This swinging carrier holds a telescope drive's worm and servo, 400 a year, on two 60 degree cone points; take their common axis and the mid-plane as datums, "in" being toward the worm wheel's axis, 115 mm away. The worm lies parallel, 64.5 mm forward and 13.5 in, in two 22 × 7 mm bearings whose outer faces are 88 mm apart, pushes endways with up to 950 N, and must be pressed into a 12 mm wide wheel of 95.2 mm tip radius with about 80 N, reacted by a floor 32 mm in; the parallel servo, 42 mm square and 95 long, sits 28.2 forward and 9 in, and shifts 0.75 mm each way to tension its belt; its plug, 18.9 mm wide and 8.3 high, comes out backward, 46 to the left as seen from the front and 20.8 in. A 14 mm eccentric with 1 mm throw, on a fore-and-aft shaft 15 mm in, works from 26.5 mm behind the pivots to lift the worm at least 2 mm, all within a box 138 mm wide that reaches 16.5 mm outward.

Worm alignment comes first, so both bearing seats are reamed in one cut from the left, down to a shoulder in the right cheek. An M24 × 1 thread at the mouth lets the 22 mm bearings through and takes a preload plug.

The block is milled from solid 6061-T6, because one piece keeps worm, servo and pivots parallel. A window holds the servo between an 8 mm cheek and a wall behind it. Its pilot slot and 4.5 mm holes allow the belt's 0.75 mm.

Ears reach to 67 mm each side, with 9 mm seats for bearing cups, which spreads the pivots as widely as the box allows.

The tail takes two M12 plunger bores 29.5 mm behind the pivots. Two springs of 86 N there give 2 × 86 × 29.5 / 64.5 = 79 N at the worm.

The eccentric's pocket has 0.9 mm below it. Half a turn presses the floor down 1.1 mm, which lifts the worm 1.1 × 64.5 / 26.5 = 2.7 mm. An M8 stop above limits lift in use.

The part in OpenSCAD (millimetres):

```openscad
// Worm block. The origin lies in the mid-plane on the wheel's axis, so the pivots stand at y = 115, z = -86.5; x points right as seen from the front, y outward (up), z forward.
// Carries worm and servo. Two spring plungers in its tail press the worm into mesh; the cam presses the tail down, and lifts the worm 2.7 out of teeth that engage 1.25.
// With the plate at the back of the box off, the servo unplugged and the pivots out, it comes out of the drive box as one; belt and plungers are set on the bench.

$fn = 96;
eps = 0.01;

PITCH = 1.75;  // M12
SLIP = 0.02;
BOX_TOP = 135;
SHELF = 83;
MODULE = 0.7;
TEETH = 270;
WORM_Z = -22;
WORM_D = 14;
WHEEL_R = MODULE * TEETH / 2;
WORM_Y = WHEEL_R + WORM_D / 2;
BLOCK_HALF = 46;
CHEEK_T = 8;
BLOCK_LOW = 86;
BLOCK_HIGH = 126;
BLOCK_ROOF = 113;
BLOCK_FRONT = -7;
BLOCK_BACK = -94;
WHEEL_RELIEF = 88.5;
BLOCK_PIVOT = [115, -86.5];
CUP_D = 9;
CUP_SEAT_DEPTH = 6;
// the ears reach out to the pivots; the left one runs on as a wall behind the servo
EAR_HALF = 67;
EAR_LOW = 100;
EAR_HIGH = 122;
EAR_FRONT = -80.5;
// the servo's window, the left bearing's boss, room for the servo's plug
WINDOW_BACK = -83.3;
WINDOW_FRONT = -32;
BOSS_BACK = -36.3;
BOSS_END = -52;
PLUG_ROOM = -35;
TAIL_HALF = 26;
TAIL_BACK = -124;
CAM_STOP_Z = -117;
PLUNGER_X = 17;
PLUNGER_Z = -116;
PLUNGER_THREAD = 12;
PIN_D = 6;
PIN_L = 6;
PIN_SPARE = 0.5;
WORM_BEARING_D = 22;
WORM_BEARING_W = 7;
WORM_BEARING_AT = 37;
WORM_PLUG_THREAD = 24;
WORM_PLUG_L = 5.5;
WORM_PLUG_NOSE = 2.5;
MOTOR_AT = [106, -58.3];
MOTOR_HOLES = 31;
MOTOR_PILOT = 22;
BELT_TAKE_UP = 0.75;
SWITCH_Y = 100;
CAM_D = 14;
CAM_THROW = 1;
// the first gap leaves the block room to sink and to tilt; the cam stop sets the second
CAM_FLOOR_GAP = 0.9;
CAM_STOP_GAP = 0.02;
CAM_POCKET_HALF = 9;
CAM_POCKET_L = 13;

// Places on the face that looks toward +X, -Y and so on; a spot gives the other two coordinates.
module on(face, level, spots) {
    way = face[0] == "+" ? 1 : -1;
    for (s = spots)
        translate(face[1] == "X" ? [level, s[0], s[1]] : [s[0], level, s[1]])
            rotate(face[1] == "X" ? [0, 90 * way, 0] : [-90 * way, 0, 0])
                children();
}

MOTOR_SCREWS = [for (a = [-1, 1], b = [-1, 1]) if (a > 0 || b < 0) MOTOR_AT + MOTOR_HOLES / 2 * [a, b]];  // the belt runs over the fourth corner
PLUNGER_HOLES = [[-PLUNGER_X, PLUNGER_Z], [PLUNGER_X, PLUNGER_Z]];

// The points of a right-angled corner p between a and b, rounded to radius r.
function corner(a, p, b, r) =
    let (u = (a - p) / norm(a - p), v = (b - p) / norm(b - p), steps = $fn / 4)
    [for (i = [0 : steps]) p + r * (u * (1 - sin(90 * i / steps)) + v * (1 - cos(90 * i / steps)))];

// A face from right-angled corners [x, y, fillet].
module outline(corners) {
    n = len(corners);
    xy = [for (c = corners) [c[0], c[1]]];
    polygon([for (i = [0 : n - 1])
        let (r = corners[i][2])
        each (is_undef(r) || r == 0 ? [xy[i]] : corner(xy[(i + n - 1) % n], xy[i], xy[(i + 1) % n], r))]);
}

// A sketch, drawn in the other two coordinates, drawn out along an axis.
module prism(axis, start, end) {
    if (axis == "X")
        translate([start, 0, 0]) rotate([90, 0, 90]) linear_extrude(end - start) children();
    else if (axis == "Y")
        translate([0, end, 0]) rotate([90, 0, 0]) linear_extrude(end - start) children();
    else
        translate([0, 0, start]) linear_extrude(end - start) children();
}

module rounded(x0, x1, y0, y1, r = 0) {
    outline([[x0, y0, r], [x1, y0, r], [x1, y1, r], [x0, y1, r]]);
}

module bore(d, depth) {
    translate([0, 0, -depth]) cylinder(d = d, h = depth + eps);
}

module lead_in(d, size) {
    translate([0, 0, -size]) cylinder(r1 = d / 2, r2 = d / 2 + size + eps, h = size + eps);
}

// A blind thread and its tap drill.
module tap(m, depth, drilled) {
    bore(m - PITCH, drilled);
    bore(m, depth);
}

CAM_LOW = SWITCH_Y + CAM_THROW - CAM_D / 2 - CAM_FLOOR_GAP;
CAM_HIGH = SWITCH_Y + CAM_THROW + CAM_D / 2 + CAM_STOP_GAP;
WORM_SEAT = WORM_BEARING_D + SLIP;
WORM_BEARING_END = WORM_BEARING_AT + WORM_BEARING_W;
PIN_SEAT = SHELF + PIN_L - PIN_SPARE;

inner = BLOCK_HALF - CHEEK_T;
wall = CHEEK_T - EAR_HALF;
worm = [[WORM_Y, WORM_Z]];
foot = [[BLOCK_HALF, BLOCK_FRONT], [BOSS_END, BLOCK_FRONT], [BOSS_END, BOSS_BACK], [PLUG_ROOM, BOSS_BACK], [PLUG_ROOM, BLOCK_BACK]];
frame = [[EAR_HALF, BLOCK_BACK], [EAR_HALF, EAR_FRONT], [BLOCK_HALF, EAR_FRONT, 3.2], [BLOCK_HALF, BLOCK_FRONT], [-EAR_HALF, BLOCK_FRONT], [-EAR_HALF, BLOCK_BACK]];
tail = [[-TAIL_HALF, BLOCK_BACK, 6.5], [-TAIL_HALF, TAIL_BACK, 3], [TAIL_HALF, TAIL_BACK, 3], [TAIL_HALF, BLOCK_BACK, 6.5]];
window = [[inner, WINDOW_BACK, 3.2], [inner, WINDOW_FRONT, 3.2], [-inner, WINDOW_FRONT, 3.2], [-inner, BOSS_BACK], [wall, BOSS_BACK, 3.2], [wall, WINDOW_BACK, 3.2]];
pilot = MOTOR_PILOT / 2 + BELT_TAKE_UP;

// Room for the wheel under the front of the block, from x0 to the right.
module relief(x0, high) {
    prism("Y", BLOCK_LOW - eps, high)
        outline([[x0, BOSS_BACK - eps], [0, BOSS_BACK - eps], [0, BOSS_BACK], [BLOCK_HALF + eps, BOSS_BACK],
                 [BLOCK_HALF + eps, BLOCK_FRONT + eps], [x0, BLOCK_FRONT + eps]]);
}

difference() {
    union() {
        prism("Y", BLOCK_LOW, EAR_LOW + eps) outline(concat(foot, tail, [[BLOCK_HALF, BLOCK_BACK]]));
        prism("Y", EAR_LOW, BLOCK_HIGH) outline(concat(frame, tail));
    }
    prism("Y", EAR_HIGH, BLOCK_HIGH + eps) rounded(-EAR_HALF - eps, wall + 1, BLOCK_BACK - eps, BLOCK_FRONT + eps);
    prism("Y", BLOCK_LOW - eps, BLOCK_HIGH + eps) outline(window);
    prism("Y", BLOCK_LOW - eps, BLOCK_ROOF) rounded(-inner, inner, BOSS_BACK, BLOCK_FRONT + eps);
    relief(BOSS_END - eps, WHEEL_RELIEF - 1);
    relief(-WORM_BEARING_END, WHEEL_RELIEF);
    prism("X", inner - eps, BLOCK_HALF + eps) {
        translate(MOTOR_AT) circle(pilot);
        translate(MOTOR_AT - [0, pilot]) square([BOX_TOP - MOTOR_AT[0], 2 * pilot]);
    }
    on("+X", BLOCK_HALF, MOTOR_SCREWS) bore(3 + 2 * BELT_TAKE_UP, CHEEK_T + eps);
    on("-X", -EAR_HALF, worm) bore(WORM_PLUG_THREAD + 1, EAR_HALF + BOSS_END);
    on("-X", BOSS_END, worm) {
        bore(WORM_PLUG_THREAD, WORM_PLUG_L + 0.5);
        bore(WORM_PLUG_THREAD - 1, WORM_PLUG_L + WORM_PLUG_NOSE);
        bore(WORM_SEAT, WORM_BEARING_END - BOSS_END);  // both seats in one cut, down to the far bearing's shoulder
    }
    on("+X", BLOCK_HALF, worm) bore(WORM_BEARING_D - 4, CHEEK_T);
    for (side = [["+X", 1], ["-X", -1]])
        on(side[0], side[1] * EAR_HALF, [BLOCK_PIVOT]) {
            bore(CUP_D, CUP_SEAT_DEPTH);
            lead_in(CUP_D, 0.3);
        }
    prism("Z", TAIL_BACK - eps, TAIL_BACK + CAM_POCKET_L) rounded(-CAM_POCKET_HALF, CAM_POCKET_HALF, CAM_LOW, CAM_HIGH + 1.7, 3.2);
    on("+Y", BLOCK_HIGH, [[0, CAM_STOP_Z]]) bore(8, BLOCK_HIGH - CAM_HIGH);
    on("+Y", BLOCK_HIGH, PLUNGER_HOLES) tap(PLUNGER_THREAD, 15.5, BLOCK_HIGH - PIN_SEAT);
    on("-Y", BLOCK_LOW, PLUNGER_HOLES) bore(PIN_D + 0.1, PIN_SEAT - BLOCK_LOW + eps);
}
```
